The tip of a switch blade slides under a sprung copper leaf, drops into its socket, and there both latches the blade and passes 300 A. From the top face of the blade's fitting, which has an M12 × 1.5 thread 16 mm long on the axis, open below into a 17 mm bore, and is soldered to the tip, the socket's 18 mm rim lies 27.4 mm up and its ceiling 3 mm higher; the leaf presses down with about 155 N, may tilt by a few degrees, and must let go at a pull of between 100 and 250 N. Outdoor use; 30,000 a year.

A round part with a thread is turned from bar, and C360 brass cuts quickly and takes silver. The silver, 10 micrometres thick, keeps the contact's resistance low.

The crown is a dome of 14 mm radius, so it touches the whole rim even when the leaf tilts. At the rim its slope is 40°, steep enough to hold the blade and shallow enough to cam out under a firm pull. A full dome would rise 3.3 mm above the rim and strike the socket's ceiling. An 8.5 mm flat on top cuts this to 2.6 mm, so the rim carries the load.

Below the 22 mm crown is a knurled grip, 27 mm across and 20 mm high, for screwing the cap in. Its wide shoulder is soldered to the fitting and gives the current more room than the stud alone. The M12 stud is 17 mm long, with a 3 mm relief under the shoulder so that the shoulder seats.

The model, in CadQuery:

```python
"""Contact cap."""

from math import sqrt
import cadquery as cq

CAP_D, CAP_GRIP, CAP_H, CROWN_D = 27, 20, 30, 22
CROWN_R, CROWN_FLAT = 14, 8.5  # a flat-topped dome, which seats all round in the socket's rim at any tilt of the leaf
CROWN_TOP = sqrt(CROWN_R**2 - (CROWN_FLAT / 2) ** 2)
CROWN_H = CROWN_TOP - sqrt(CROWN_R**2 - (CROWN_D / 2) ** 2)
CROWN_MID = (CROWN_D + CROWN_FLAT) / 4  # radius of a point midway on the dome
STUD_D = 12
STUD_L = 17
RELIEF_D = 9.8
RELIEF_L = 3
CAP_OUTLINE = [(STUD_D / 2 - 1.2, -STUD_L), (STUD_D / 2, 1.2 - STUD_L), (STUD_D / 2, -RELIEF_L), (RELIEF_D / 2, -RELIEF_L), (RELIEF_D / 2, 0),
               (CAP_D / 2 - 1, 0), (CAP_D / 2, 1), (CAP_D / 2, CAP_GRIP - 1), (CAP_D / 2 - 1, CAP_GRIP), (CROWN_D / 2, CAP_GRIP),
               (CROWN_D / 2, CAP_H - CROWN_H)]

# The grip is knurled and drawn plain
result = (
    cq.Workplane("XZ")
    .polyline([(0, -STUD_L), *CAP_OUTLINE])
    .threePointArc(
        (CROWN_MID, CAP_H - CROWN_TOP + sqrt(CROWN_R**2 - CROWN_MID**2)),
        (CROWN_FLAT / 2, CAP_H),
    )
    .lineTo(0, CAP_H)
    .close()
    .revolve(360, (0, 0, 0), (0, 1, 0))
)
```
